Close the open back of a tube rotator's drive housing, which holds a mains power supply. Sizes are from the middle of the housing's bottom edge.

- Housing: powder-coated steel, 174 mm wide, with flat lips at the opening's sides and bottom. M3 nuts sit in them at ±77 mm, 18 and 98 mm up, and on the centre line, 10 mm up.
- Above: a cover whose rim is 110 mm up. The back must come off with the cover in place.
- Inside: the supply's top is 31.5 mm up and the motor's underside 107.5 mm up. Up to 40 W goes in, and warm air needs a way out between them.
- Earth: the paint insulates, so the part needs its own M4 earth point inside, 50 mm toward the control panel's side and 78 mm up.
- The head tilts, so this face goes from upright to facing down. Dripping water must stay out (IP21).
- A hand may press anywhere with 25 N.
- 5 to 40 °C, wiped with ethanol; 3,000 a year.

This is a flat lid, so it is laser-cut from 1.5 mm DC01 steel and powder-coated, with no folds or tooling. It measures 174 x 109.5 mm: as wide as the housing, and 0.5 mm short of the cover's rim, so it comes straight off backward. Five 3.4 mm holes meet the M3 nuts.

Seven upright slots, 36 x 2.5 mm, open into the space between supply and motor and give about 620 mm² for air. The face is never turned upward, so drips don't fall into them, though water running down it needs testing. No finger fits through.

The bars between the slots are the weakest place. If one 5.5 mm bar takes the whole push, it sees 25 x 36 / 4 / (5.5 x 1.5² / 6) = 109 MPa, still below the 140 MPa at which soft DC01 may yield.

Paint on plate and lips would break an earth path through the screws. A 4 mm hole therefore takes a clinched M4 earth stud, and both faces are masked 14 mm across round it.

The model, in FreeCAD:

```python
"""Rear plate.

The origin is 133 mm above the middle of the housing's bottom edge, on the plate's inner face.
x points away from the control panel's side, y up and z out of the housing.
"""

import FreeCAD as App
import Part
from FreeCAD import Vector

CRADLE_W = 186
CRADLE_T = 2
SPACER_T = 4
BOX_FLOOR = -133
BOX_T = 1.5
BOX_HALF = CRADLE_W / 2 - CRADLE_T - SPACER_T
STUD_HOLE = 4
REAR_SCREWS = [(y, z) for y in (-77, 77) for z in (-35, -115)] + [(0, BOX_FLOOR + 10)]
PLATE_EARTH = (-50, -55)
VENTS = [(y, -70) for y in range(10, 59, 8)]
COVER_RIM = -23


def vent(x, y, length, width):
    """Upright slot with round ends, centred on (x, y)."""
    r = width / 2
    h = length / 2 - r
    wire = Part.Wire([
        Part.LineSegment(Vector(x + r, y - h, 0), Vector(x + r, y + h, 0)).toShape(),
        Part.Arc(Vector(x + r, y + h, 0), Vector(x, y + h + r, 0), Vector(x - r, y + h, 0)).toShape(),
        Part.LineSegment(Vector(x - r, y + h, 0), Vector(x - r, y - h, 0)).toShape(),
        Part.Arc(Vector(x - r, y - h, 0), Vector(x, y - h - r, 0), Vector(x + r, y - h, 0)).toShape(),
    ])
    return Part.Face(wire).extrude(Vector(0, 0, BOX_T))


plate = Part.makeBox(2 * BOX_HALF, COVER_RIM - 0.5 - BOX_FLOOR, BOX_T, Vector(-BOX_HALF, BOX_FLOOR, 0))
corners = [e for e in plate.Edges if e.BoundBox.ZLength > BOX_T / 2]
plate = plate.makeFillet(2, corners)

holes = [Part.makeCylinder(3.4 / 2, BOX_T, Vector(x, y, 0)) for x, y in REAR_SCREWS]
holes.append(Part.makeCylinder(STUD_HOLE / 2, BOX_T, Vector(*PLATE_EARTH, 0)))
holes += [vent(x, y, 36, 2.5) for x, y in VENTS]

result = plate.cut(holes)
Part.show(result)
```
